- Houses the first gear pair of a rail cart's drive, and carries the motor through a cover plate.
- Datum: the gear's axis; z = 0 at the cover plate, z = −50 at the pad of the main gear case.
- Gear: 154.5 across, from z = −26 to −6, with a 34 mm hub that runs on to z = −50.
- Pinion: 40.5 across, at x = 94.5.
- Pad: three M8 threads at −50°, 110° and 210°, and two 8 mm pins at 160° and −115°, all on a 38 radius.
- Motor, brake and fan weigh about 29 kg, with their centre 220 mm beyond the pad.
- Oil is shared with the main case.
- One for each cart, 30 a year.

The motor hangs on this shell, with 29 × 9.81 × 0.22 = 63 N m at the pad, and the shell must hold oil. I cast it in iron in sand, as an open tub with 8 mm walls and 1.5° draft.

The hollow has a radius of 82 round the gear and 30 round the pinion at the rim. The draft narrows it by 0.7 at the back of the teeth, which leaves 4 and 9 clear there. It is 38 deep. The floor is 12 thick where it sits on the pad, and the screw heads seat 2 deep in it, so 10 is clamped. These screws lie behind the gear and are fitted before it. A 38 hole lets the hub through with 2 to spare all round, and oil with it.

Round the rim, six M8 threads and two pin holes take the cover plate. Their bosses are 36 long, enough for 17 of thread and its run-out. They are thicker than the walls, but must not be chilled in the mould: chilled iron turns white, and too hard to drill and tap. If they draw, the foundry sets a feeder there. Rim and pad face are milled in two set-ups.

CAD program (CadQuery, mm):

```python
"""Primary case. Holds the first stage. The rim is z = 0, the floor lies below, and the motor toward +x."""

import math
import cadquery as cq

STOCK, DRAFT, BLEND = 3, 1.5, 2.5  # machining stock, draft and inside radius of castings
STAGE_1 = (1.5, 25, 101)  # module, pinion, gear
CENTRES_1 = STAGE_1[0] * (STAGE_1[1] + STAGE_1[2]) / 2
CASE_WALL = 8
BOLT_BOSS_R = 11
DOWEL_D = 8
DOWEL_L = 24
PASSAGE_D = 38  # round the gear's hub, between this case and the main one
PRIMARY_FLOOR = 12
PRIMARY_H = 50
PRIMARY_ROOMS = (82, 30)  # radii round the gear and the pinion


def around(x, radius, *angles):
    """Points on a circle centred on the x axis."""
    return [(x + radius * math.cos(math.radians(a)), radius * math.sin(math.radians(a))) for a in angles]


PRIMARY_SCREWS, PRIMARY_DOWELS = around(0, 38, -50, 110, 210), around(0, 38, 160, -115)
PLATE_SCREWS = [*around(0, 92, 72, 145, 215, 288), *around(CENTRES_1, 40, -35, 35)]
PLATE_DOWELS = around(0, 92, 110, 260)
PITCH = {3: 0.5, 4: 0.7, 6: 1, 8: 1.25, 10: 1.5, 16: 2, 20: 2.5, 24: 3}
CLEAR = {4: 4.5, 6: 6.6, 8: 9, 10: 11, 16: 17.5, 20: 22, 24: 26}


def tan(degrees):
    return math.tan(math.radians(degrees))


def core_drill(d):
    return round(d - PITCH[d] + 0.001, 1)


LEAN = STOCK * tan(DRAFT)


def tapered_hull(offset, height):
    """A drafted block up from the parting. Its outline is taut round the rooms' circles, grown by offset."""
    r, s = (radius + offset + LEAN for radius in PRIMARY_ROOMS)
    angle = math.degrees(math.acos((r - s) / CENTRES_1))
    return (
        cq.Workplane("XY", origin=(0, 0, -STOCK))
        .moveTo(*around(0, r, angle)[0])
        .threePointArc((-r, 0), around(0, r, -angle)[0])
        .lineTo(*around(CENTRES_1, s, -angle)[0])
        .threePointArc((CENTRES_1 + s, 0), around(CENTRES_1, s, angle)[0])
        .close()
        .extrude(STOCK + height, taper=DRAFT)
    )


PAD_THREAD = 17
PRIMARY_ROOM = PRIMARY_H - PRIMARY_FLOOR
PRIMARY_SPOT = 2  # the screw heads seat on a spot face in the floor
PRIMARY_BOSS_H = PRIMARY_H - 14


def primary_casting():
    """As cast, with its rim on z = 0 and its floor above."""
    top = PRIMARY_ROOM + PRIMARY_FLOOR - 3
    room = tapered_hull(0, PRIMARY_ROOM).faces(">Z").edges().fillet(4)
    return (
        tapered_hull(CASE_WALL, top)
        .faces(">Z").edges().fillet(6)
        .pushPoints(PLATE_SCREWS + PLATE_DOWELS)
        .circle(BOLT_BOSS_R + LEAN)
        .extrude(STOCK + PRIMARY_BOSS_H, taper=DRAFT)
        .cut(room)
        # sits on the pad of the main gear case
        .union(cq.Solid.makeCone(53, 52, 4 + STOCK, cq.Vector(0, 0, PRIMARY_H - 4)))
        .edges(cq.selectors.BoxSelector((-54, -54, top - 0.5), (54, 54, top + 0.5), boundingbox=True))
        .fillet(BLEND)
    )


case = (
    cq.Workplane("XY")
    .rect(400, 400)
    .extrude(-PRIMARY_H)
    .intersect(primary_casting().mirror("XY"))
    .pushPoints([(0, 0)])
    .hole(PASSAGE_D)
    .pushPoints(PRIMARY_SCREWS)
    .cboreHole(CLEAR[8], 14, PRIMARY_ROOM + PRIMARY_SPOT)
    .pushPoints(PRIMARY_DOWELS)
    .hole(DOWEL_D)
    # tapped holes: the thread, and some pitches of core hole under it
    .pushPoints(PLATE_SCREWS)
    .cboreHole(core_drill(8), 8, PAD_THREAD, PAD_THREAD + 3 * PITCH[8])
    .pushPoints(PLATE_DOWELS)
    .hole(DOWEL_D, DOWEL_L / 2 + 1)
)

result = case
```
